- One of five bands that form a luggage rack's deck and stop its two frames from spreading.
- Runs between two level steel rails, flat-oval, 30 wide × 15 mm high, centres 408 mm apart at equal height.
- Each rail has two 4.1 mm holes in its underside, on its centre line and 20 mm apart along the rail.
- The rails are already welded into polished frames when the band goes on.
- Worst load: 500 N on one band, a pull of about 480 N at each end.
- All five must be equal within 2 mm, or the shortest take most of the load.
- Must fold slack thousands of times; wet cases.
- 25,000 a year.

It has to be strong in tension yet limp when folded, so it is woven polyester webbing, 40 × 1.5 mm, from the roll. The width takes two 12 mm rivet flanges at 20 mm spacing, with 4 mm to spare at each edge.

The rails can't be threaded through sewn loops, so each end goes over the rail, round its outer edge and back underneath, where two 4 mm blind rivets hold it. The half turn of wrap should take about half the pull by friction. That leaves some 120 N a rivet, or 10 MPa on the webbing.

The end is folded double, with the fold 12 mm past the rivets, so they clamp two plies and pull towards a fold, not a cut edge. At 25,000 a year a heated cutter pays: one stroke pierces all the holes and trims the ends, which fuses the yarns and keeps the lengths equal.

The part in FreeCAD (millimetres):

```python
"""Strap. Webbing over both rails and half round each; its hot-cut ends lie doubled underneath, and the rivets pass through both plies."""

from math import cos, radians, sin, tan

import FreeCAD as App
import Part
from FreeCAD import Vector

BAR_W, BAR_H = 30, 15  # flat oval, lying level
BAR_FLAT = BAR_W - BAR_H
PIVOT_Z = 272
LEAN = 39  # of the legs, from plumb
RAIL_Z = 524
STRAP_W = 40
STRAP_T = 1.5
HEM_L, HEM_TAIL = 12, 10  # from the rivets to the fold and to the cut end
FOLD_R, FOLD_PINCH, PLY_GAP = STRAP_T, 45, 0.05  # the fold is a small loop that closes onto the first ply
RIVET_SPACING = 20
RIVET_HOLE_D = 4.1


def run(z):
    """How far back the outer leg's centre line lies at height z; the inner leg's lies as far forward."""
    return (z - PIVOT_Z) * tan(radians(LEAN))


RAIL_SPAN = 2 * run(RAIL_Z)
LOOP_D = 2 * FOLD_R + STRAP_T  # of the fold's centre line; from there the webbing slants up to the first ply
SLANT_L = (LOOP_D * cos(radians(FOLD_PINCH)) - STRAP_T - PLY_GAP) / sin(radians(FOLD_PINCH))

wrap_r = (BAR_H + STRAP_T) / 2


def joints(side):
    """Where straights and bends meet, and the middle of each bend, from mid-deck to the cut end, at a distance to the left of the centre line."""
    s, c = sin(radians(FOLD_PINCH)), cos(radians(FOLD_PINCH))
    mid_s, mid_c = sin(radians(FOLD_PINCH / 2)), cos(radians(FOLD_PINCH / 2))
    wrap_y = (RAIL_SPAN + BAR_FLAT) / 2
    fold_y, fold_z = RAIL_SPAN / 2 - HEM_L, -wrap_r - LOOP_D / 2  # centre of the fold
    pinch_y = fold_y + LOOP_D * s + SLANT_L * c  # centre of the bend back to level
    pinch_z = fold_z - STRAP_T - PLY_GAP
    fold_r, pinch_r = LOOP_D / 2 - side, LOOP_D / 2 + side
    points = [
        (0, wrap_r + side),
        (wrap_y, wrap_r + side),
        (wrap_y + wrap_r + side, 0),
        (wrap_y, -wrap_r - side),
        (fold_y, -wrap_r - side),
        (fold_y - fold_r * mid_c, fold_z - fold_r * mid_s),
        (fold_y + fold_r * s, fold_z - fold_r * c),
        (pinch_y - pinch_r * s, pinch_z + pinch_r * c),
        (pinch_y - pinch_r * mid_s, pinch_z + pinch_r * mid_c),
        (pinch_y, pinch_z + pinch_r),
        (RAIL_SPAN / 2 + HEM_TAIL, pinch_z + pinch_r),
    ]
    return [Vector(-STRAP_W / 2, y, z) for y, z in points]


def line(a, b):
    return Part.LineSegment(a, b).toShape()


def edges(p):
    """Straights and bends in turn, beginning and ending with a straight."""
    chain = []
    for i in (0, 3, 6):
        chain.append(line(p[i], p[i + 1]))
        chain.append(Part.Arc(p[i + 1], p[i + 2], p[i + 3]).toShape())
    chain.append(line(p[9], p[10]))
    return chain


out = joints(STRAP_T / 2)
back = joints(-STRAP_T / 2)[::-1]

profile = Part.Wire(edges(out) + [line(out[-1], back[0])] + edges(back) + [line(back[-1], out[0])])
half = Part.Face(profile).extrude(Vector(STRAP_W, 0, 0))
strap = half.fuse(half.mirror(Vector(0, 0, 0), Vector(0, 1, 0))).removeSplitter()

rivet_holes = [
    Part.makeCylinder(RIVET_HOLE_D / 2, BAR_H, Vector(x, y, -BAR_H))
    for x in (-RIVET_SPACING / 2, RIVET_SPACING / 2)
    for y in (-RAIL_SPAN / 2, RAIL_SPAN / 2)
]

result = strap.cut(rivet_holes)
Part.show(result)
```
